The knotter tilts about a 17 mm shaft that itself turns at 93 rpm. Its support runs on that shaft in two 6003 ball bearings (17 × 35 × 10 mm), pressed in from both sides against a shoulder. The shoulder is 5.4 mm thick and has a 31 mm bore.

Everything on the shaft is clamped end to end by M16 nuts. Between the two inner rings there is nothing yet to pass that force on. Design the piece that does.

It turns with the shaft. The inner rings are about 22.7 mm across, and the seals and outer rings around them must stay free. Gears and cams on the shaft have their own keys, so no torque goes through this piece. It sits between sealed bearings, in some damp. We need 300 a year.

What matters here is the length. The shoulder keeps the outer rings 5.4 mm apart. If the spacer were shorter, the nuts would draw the inner rings together and load the balls sideways. It is therefore ground to 5.4 mm, which also makes its ends parallel.

The rest comes from stock: drawn S235 tube, 22.23 mm outside with a 2.41 mm wall. The outside stays within the inner rings' 22.7 mm, so it touches neither seals nor outer rings, and it clears the shoulder's bore by 4.4 mm all round. The inside is 17.41 mm, which slips over the 17 mm shaft without machining.

The wall gives 150 mm² to carry the clamping force. In S235 it yields at about 35 kN, which an M16 nut reaches near 110 N m, about half the usual torque for a class 8.8 thread. A crushed spacer is a short one, so the nuts are tightened to 60 N m only: about 19 kN, or 125 MPa in the wall. With no torque and no sliding, plain steel needs no hardening.

Each piece is parted from the tube on a lathe, ground and blackened. Blackening adds almost nothing to the length; a thicker coating would.

The part in FreeCAD (millimetres):

```python
"""Support spacer."""

import FreeCAD as App
import Part
from FreeCAD import Vector

T25 = 25.4
TUBES = {8: (12.7, 2.11), 12: (15.88, 1.65), 15: (19.05, 1.83), 17: (22.23, 2.41), 18: (23.81, 2.77)}  # drawn tube for spacers, by the shaft: outside, wall


def sleeve(inside, outside, length):
    piece = Part.makeCylinder(outside / 2, length)
    return piece.cut(Part.makeCylinder(inside / 2, length))


shaft_d = 17
length = T25 - 20

outside, wall = TUBES[shaft_d]

result = sleeve(outside - 2 * wall, outside, length)
Part.show(result)
```
